- Left long side of an outdoor transformer's case. It keeps rain out and cast resin in. 300 a year.
- Positions in mm: back from the case's front face, up from the ground, left of its middle.
- Floor (underside 50 up), back (outside 735 back) and bulkhead (150 back) are 2 mm mild steel and end 188 left. The rail over the front opening ends 168 left.
- Front cover, foam-sealed: M6 screws 180 left, at 101, 229, 369, 509 and 637 up, with 11 mm nuts behind.
- Lid: its foam seal needs a level face 684 up, from 175 to 185 left. Its rim hangs 191 left.
- Cable fittings, 56 back: threads 48.3 across at 515 up, 26.7 at 426, 60.3 at 195.
- Lifting lug: two M12 bolts, 405 back, at 652 and 602 up; 3400 N at 60 degrees, shared by a steel pad outside and a rib inside.

This wall has to join the floor, back and bulkhead tightly and offer flat faces to two seals. I make it of 2 mm S235 like its neighbours, so it welds to them. It fills the space from 188 to 190 and leaves the lid's rim 1 mm. At 300 a year it is laser cut and bent on a press brake; a stamping tool wouldn't pay.

The front flange is 22 wide, so it ends flush with the rail. Its 8.7 mm holes take clinch nuts, whose bodies end 0.5 short of the inside bend. The holes' edges lie only 1.65 from that bend, which would pull them oval and spoil the nuts' grip. So the laser cuts them at 5, and they are drilled out to 8.7 after bending. The top flange is 15 wide, and its flat part takes the whole 10 mm of the lid's seal.

Both flanges stop 5 mm short of the front top corner, so that the bends don't meet. That relief is welded shut against rain.

The entry holes are 50, 28 and 63, which lets each thread through with 1.3 to 2.7 mm to spare. The lifting bolts get 13.5 mm holes.

CAD program (OpenSCAD, mm):

```openscad
// Left wall.

$fn = 96;

CASE_W = 380;
CASE_D = 735;
CASE_TOP = 684;
SHEET = 2;
BEND_R = 2;
FRONT_FLANGE = 22;
TOP_FLANGE = 15;
CORNER_RELIEF = 5;
HALF_W = CASE_W / 2;
RUNNER_H = 50;
SCREW_X = 180;
SCREW_MID_Z = 369;
SCREW_STEPS = [-268, -140, 0, 140, 268];
SCREW_ZS = [for (step = SCREW_STEPS) SCREW_MID_Z + step];
CLINCH_HOLE = 8.7;
LIFT_Y = 405;
LIFT_BOLT_ZS = [652, 602];
ENTRY_Y = 56;
// Hubs: [y, z, hole]
SUPPLY_HUB = [ENTRY_Y, 515, 50];  // 1-1/2 NPT nipple
SPARE_HUB = [ENTRY_Y, 426, 28];   // 3/4 NPT
LOAD_HUB = [ENTRY_Y, 195, 63];    // neck 2 NPT
HUBS = [SUPPLY_HUB, SPARE_HUB, LOAD_HUB];
CLEAR_M12 = 13.5;
EPS = 0.1;

function arc(c, r, a0, a1, n = 24) =
    [for (i = [0 : n]) let (a = a0 + (a1 - a0) * i / n) c + r * [cos(a), sin(a)]];

// Section of a strip with one square bend of inside radius r.
// The outside corner is at the origin; the flange runs along x, the leg along y.
module bent_section(flange, leg, t, r) {
    c = [r + t, r + t];
    polygon(concat(
        [[0, leg]],
        arc(c, r + t, 180, 270),
        [[flange, 0], [flange, t]],
        arc(c, r, 270, 180),
        [[t, leg]]
    ));
}

// A round hole through the sheet of the long wall.
module wall_hole(y, z, d) {
    translate([-HALF_W - EPS, y, z])
        rotate([0, 90, 0])
            cylinder(d = d, h = SHEET + 2 * EPS);
}

// The long wall with its front and top flanges.
module side_wall() {
    leg = CORNER_RELIEF + 1;  // runs 1 mm into the sheet
    difference() {
        union() {
            translate([-HALF_W, CORNER_RELIEF, RUNNER_H])
                cube([SHEET, CASE_D - CORNER_RELIEF, CASE_TOP - CORNER_RELIEF - RUNNER_H]);

            // Front flange
            translate([-HALF_W, 0, RUNNER_H])
                linear_extrude(height = CASE_TOP - CORNER_RELIEF - RUNNER_H)
                    bent_section(FRONT_FLANGE, leg, SHEET, BEND_R);

            // Top flange
            translate([-HALF_W, CORNER_RELIEF, CASE_TOP])
                rotate([-90, 0, 0])
                    linear_extrude(height = CASE_D - 2 * CORNER_RELIEF)
                        bent_section(TOP_FLANGE, leg, SHEET, BEND_R);
        }

        for (z = LIFT_BOLT_ZS)
            wall_hole(LIFT_Y, z, CLEAR_M12);

        for (z = SCREW_ZS)
            translate([-SCREW_X, -EPS, z])
                rotate([-90, 0, 0])
                    cylinder(d = CLINCH_HOLE, h = SHEET + 2 * EPS);
    }
}

difference() {
    side_wall();
    for (hub = HUBS)
        wall_hole(hub[0], hub[1], hub[2]);
}
```
